Design the holder that keeps one linear actuator on the cloth liner of a forearm sleeve.

1. Datum: the actuator housing's axis is z; x points to its motor, y away from the arm.
2. The housing is 18 mm in diameter from z = 19 to 100, and thicker beyond both ends.
3. The motor, 16 mm in diameter, lies parallel at x = 18, from z = 0 to 79.
4. A foam pad lies under the motor, its underside at y = -11.3. A 0.8 mm strap passes beneath it, down to y = -12.1. Both stay inside the holder. From there the strap, which is sewn to the holder's floor, runs round the actuator's rear end, behind z = 0, and round the motor's end at z = 79, and its two ends lie on top of the motor, up to y = 8.8, where the holder shuts on them.
5. The holder is sewn to the liner below.
6. The actuator weighs about 0.2 kg. Its cord forces balance within it, so only weight and arm movement act.
7. It must not rattle, and must open by hand for service.
8. Sweat and motor warmth; 150 a year.

A rigid clamp would press into the arm and need fasteners. Back-to-back hook-and-loop tape, 0.8 mm thick, is both holder and closure. It is hot cut and folded round a block.

The tape doesn't stretch, so its fit comes from the path: the bends are 0.1 mm smaller in radius than housing and motor, and drawing it up makes it grip. One flap starts under the housing, goes round it, over the motor and down to a flat floor at y = -12.1, just under the strap. That floor is what gets sewn to the liner.

The other flap rises from the floor round the housing and ends at x = 18, above the motor's axis. It laps the first by about 35 mm, over the full width, and peels open from above.

The pocket is 50 mm wide and lies from z = 20 to 70, on the housing's narrow waist. The thicker rear end stops it after 1 mm. Toward the nose the waist leaves 30 mm free, and there the strap round the actuator's rear end keeps it from walking.

The model, in build123d:

```python
"""Actuator pocket. Round housing, motor and pad. Its floor is box stitched to the liner, and is drawn flat. Its z = 0 lies at z = 20 of the brief's datum"""

import math
from build123d import *

FACING = 0.8  # thickness of the tape, and of the strap under the pad
LAP_RISE = FACING + 0.05  # the end of a lapped strip lies so far above its start
MODULE = 0.5
TEETH = 36
CENTRES = MODULE * TEETH
PLATE_WIDTH = 20
MOTOR_D = 16
COVER_WALL = 1.2
COVER_PLAY = 0.1
WAIST_D = 18
POCKET_SQUEEZE = 0.1
POCKET_TUCK = 1
POCKET_LENGTH = 50
COVER_HALF = PLATE_WIDTH / 2 + COVER_PLAY + COVER_WALL
POCKET_FLOOR = -COVER_HALF - FACING


def folds(path, thickness):
    """For a strap whose right face follows the corners (x, y) or (x, y, radius) of path: (turn to the left in degrees, that face's radius, length that the bend takes from each side) at each corner."""
    out = []
    for a, b, c in zip(path, path[1:], path[2:]):
        turn = (math.atan2(c[1] - b[1], c[0] - b[0]) - math.atan2(b[1] - a[1], b[0] - a[0]) + math.pi) % (2 * math.pi) - math.pi
        room = (min(math.dist(a[:2], b[:2]), math.dist(b[:2], c[:2])) - 1.3 * thickness) / 2
        radius = b[2] if b[2:] else min(math.floor(2 * room / math.tan(abs(turn) / 2)) / 2, 60)
        out.append((math.degrees(turn), radius, radius * math.tan(abs(turn) / 2)))
    return out


def actuator_pocket_path():
    """One flap is tucked round the housing and comes over the motor to the floor; the other is drawn up over it."""
    housing, motor = WAIST_D / 2 - POCKET_SQUEEZE, MOTOR_D / 2 - POCKET_SQUEEZE
    lap, side = housing + LAP_RISE, CENTRES + motor
    return [(POCKET_TUCK, -housing), (-housing, -housing, housing), (-housing, housing, housing), (side, housing, motor), (side, POCKET_FLOOR, motor),
            (-lap, POCKET_FLOOR, lap), (-lap, lap, lap), (CENTRES, lap)]


path = actuator_pocket_path()
thickness = FACING
width = POCKET_LENGTH

bends, path = folds(path, thickness), [Vector(p[:2]) for p in path]
ways = [(b - a).normalized() for a, b in zip(path, path[1:])]
lefts = [Vector(-w.Y, w.X) for w in ways]
with BuildPart() as webbing:
    with BuildSketch():
        with BuildLine():
            for side in (0, thickness):
                here = path[0] + lefts[0] * side
                for k, (_, _, back) in enumerate(bends):
                    start, end = path[k + 1] - ways[k] * back + lefts[k] * side, path[k + 1] + ways[k + 1] * back + lefts[k + 1] * side
                    if (start - here).length > 0.001:
                        Line(here, start)
                    TangentArc(start, end, tangent=ways[k])
                    here = end
                Line(here, path[-1] + lefts[-1] * side)
            for k in (0, -1):
                Line(path[k], path[k] + lefts[k] * thickness)
        make_face()
    extrude(amount=width, dir=(0, 0, 1))

result = webbing.part
```
